Wires that run through the middle of a robot joint twist by a full turn each way. Beyond the joint they must lie still, so something has to hold them exactly where the twisting ends.

- Seat: a flat groove in the housing, 7.3 mm wide and 0.6 deep, square to the twist axis. An M3 thread in it lies 11 below that axis.
- The wires pass through a window beside the seat, at least 18 wide, from 8 below the axis upward.
- Hold the bundle, 2.5 to 3.5 thick in a 0.3 braid, with a cable tie, within 0.5 of the axis and 3 to 5 inside the seat's face.
- The tie must not slide off.
- A tug of 20 N; no edge may cut a wire.
- 12,000 a year.

The screw sits 11 mm below the wires and the hold must be on the axis, so the shape is an angle: a leg in the groove and a tongue that reaches in through the window. The tongue's top lies 1.8 mm below the axis. Bundles of 2.5 and 3.5 mm with their braid then end up 0.25 mm below and above it.

A neck in the tongue, 3.5 mm wide and 3 long, takes the tie, and the full 7 mm width on both sides keeps it there. The neck's middle is 4 mm inside the seat's face. The leg is 7 mm wide too, so the groove stops it from turning on its single screw.

It is 1 mm 5052-H32 sheet, which bends without cracking round a 1 mm inside radius. A 20 N tug along the wires is the worst: it bends the leg at the edge of the screw's head, 8.2 mm below them, with 20 x 8.2 / 1.17 = 140 MPa, and the sheet yields at about 190. At this number a progressive die pierces, trims and bends it, and tumbling takes off the sharp edges.

The model, in FreeCAD:

```python
"""Tie bracket. Its tongue reaches in through the housing's window; the wires are tied round its neck, on the twist axis.
That axis is X, pointing out of the housing, with x = 0 on the seat's face; Z points up."""

import math
import FreeCAD as App
import Part
from FreeCAD import Vector

CLEARANCE = {2: 2.4, 2.5: 2.9, 3: 3.4, 4: 4.5, 5: 5.5, 6: 6.6, 8: 8.5}
BRACKET_T = 1
BRACKET_WIDE = 7
BRACKET_NECK = (3.5, 3)
BRACKET_LONG = 8
BRACKET_TOP, BRACKET_SCREW, BRACKET_LOW = -1.8, -11, -15  # from the twist axis


def bracket_tie():
    """The middle of the neck in the bracket's tongue, from the face that it is screwed to."""
    return BRACKET_T - BRACKET_LONG + 1.5 * BRACKET_T + BRACKET_NECK[1] / 2


t, tip, (wide, long) = BRACKET_T, BRACKET_T - BRACKET_LONG, BRACKET_NECK


def point(x, z):
    """A point of the profile, on the bracket's side at -y."""
    return Vector(x, -BRACKET_WIDE / 2, z)


# Both arcs of the bend share one centre
bend_x, bend_z = -t, BRACKET_TOP - 2 * t
diagonal = math.sqrt(0.5)
outer_start, outer_end = point(t, bend_z), point(bend_x, BRACKET_TOP)
outer_middle = point(bend_x + 2 * t * diagonal, bend_z + 2 * t * diagonal)
inner_start, inner_end = point(bend_x, BRACKET_TOP - t), point(0, bend_z)
inner_middle = point(bend_x + t * diagonal, bend_z + t * diagonal)

profile = Part.Wire([
    Part.LineSegment(point(0, BRACKET_LOW), point(t, BRACKET_LOW)).toShape(),
    Part.LineSegment(point(t, BRACKET_LOW), outer_start).toShape(),
    Part.Arc(outer_start, outer_middle, outer_end).toShape(),
    Part.LineSegment(outer_end, point(tip, BRACKET_TOP)).toShape(),
    Part.LineSegment(point(tip, BRACKET_TOP), point(tip, BRACKET_TOP - t)).toShape(),
    Part.LineSegment(point(tip, BRACKET_TOP - t), inner_start).toShape(),
    Part.Arc(inner_start, inner_middle, inner_end).toShape(),
    Part.LineSegment(inner_end, point(0, BRACKET_LOW)).toShape(),
])
bracket = Part.Face(profile).extrude(Vector(0, BRACKET_WIDE, 0))

# Notches on both sides of the neck
for side in (-1, 1):
    corner = Vector(bracket_tie() - long / 2, side * BRACKET_WIDE / 2 - (BRACKET_WIDE - wide) / 2, BRACKET_TOP - t)
    notch = Part.makeBox(long, BRACKET_WIDE - wide, t, corner)
    upright = [e for e in notch.Edges if e.BoundBox.ZLength > t / 2]
    bracket = bracket.cut(notch.makeFillet(t / 2, upright))

# Screw hole
bracket = bracket.cut(Part.makeCylinder(CLEARANCE[3] / 2, 3 * t, Vector(-t, 0, BRACKET_SCREW), Vector(1, 0, 0)))

result = bracket
Part.show(result)
```
